The adjusting screw of a regulator needs a nut to run in. The screw is stainless, M12 x 1.25, turned by hand over seven turns, and pushes the nut upward with up to 1,220 N. It must turn smoothly for years and never seize.

The part is fixed in the top of a stainless housing, whose top face is the datum: M18 x 1 thread down to 6 mm, a relief to 8 mm, then a 16 mm bore. It is also both end stops. The screw's 15.9 mm collar must stop against it 7 mm below the datum, and the knob's hub 4 mm above. Round the top there is 24 mm of flat housing to sit on. No process gas reaches it. Plan for 3,000 a year.

Brass runs against a stainless screw without galling and cuts quickly, and with no process gas here it is allowed. The two stops fix the length at 11 mm: 7 in the housing and a 4 mm head. That gives about eight and a half turns of M12 thread, so 1,220 N presses on its flanks with only about 6 MPa.

The head is a 19.05 mm hexagon, a bar size, so the piece is sawn from hexagon bar and turned, with no milling. Its corners measure 22 mm and stay within the 24 mm seat. A 2 mm relief under the head lets it sit down squarely.

About 4 mm of the M18 thread is engaged. The pull gives roughly 11 MPa of shear over half that cylinder, so a longer thread would gain nothing.

CAD program (CadQuery, mm):

```python
"""Bush."""

from math import cos, radians, tan
import cadquery as cq

EDGE = 0.4
BUSH_THREAD = 18
BUSH_PITCH = 1
BUSH_L = 7
BUSH_AF = 19.05
BUSH_HEAD = 4
FINE_RELIEF = 2
SCREW_D = 12


def corners(af):
    return af / cos(radians(30))


def hexagon(af, z0, z1, low=2 * EDGE, high=2 * EDGE):
    """A hexagon whose corners are turned back by low and high, at 30 degrees."""
    r, slope = corners(af) / 2, tan(radians(30))
    turned = (
        cq.Workplane("XZ")
        .polyline([(0, z0), (r - low, z0), (r, z0 + low * slope), (r, z1 - high * slope), (r - high, z1), (0, z1)])
        .close()
        .revolve(360, (0, 0), (0, 1))
    )
    return cq.Workplane("XY", origin=(0, 0, z0)).polygon(6, 2 * r).extrude(z1 - z0).intersect(turned)


bush = (
    cq.Workplane("XY", origin=(0, 0, -BUSH_L))
    .circle(BUSH_THREAD / 2)
    .extrude(BUSH_L - FINE_RELIEF)
    .faces("<Z")
    .edges()
    .chamfer(0.75 * BUSH_PITCH)
)
relief = (
    cq.Workplane("XY", origin=(0, 0, -FINE_RELIEF))
    .circle((BUSH_THREAD - 1.5 * BUSH_PITCH) / 2)
    .extrude(FINE_RELIEF)
)
bore = cq.Workplane("XY", origin=(0, 0, -BUSH_L)).circle(SCREW_D / 2).extrude(BUSH_L + BUSH_HEAD)

bush = bush.union(relief).union(hexagon(BUSH_AF, 0, BUSH_HEAD)).cut(bore)
bush = bush.edges(cq.selectors.RadiusNthSelector(0)).chamfer(EDGE / 2)

result = bush
```
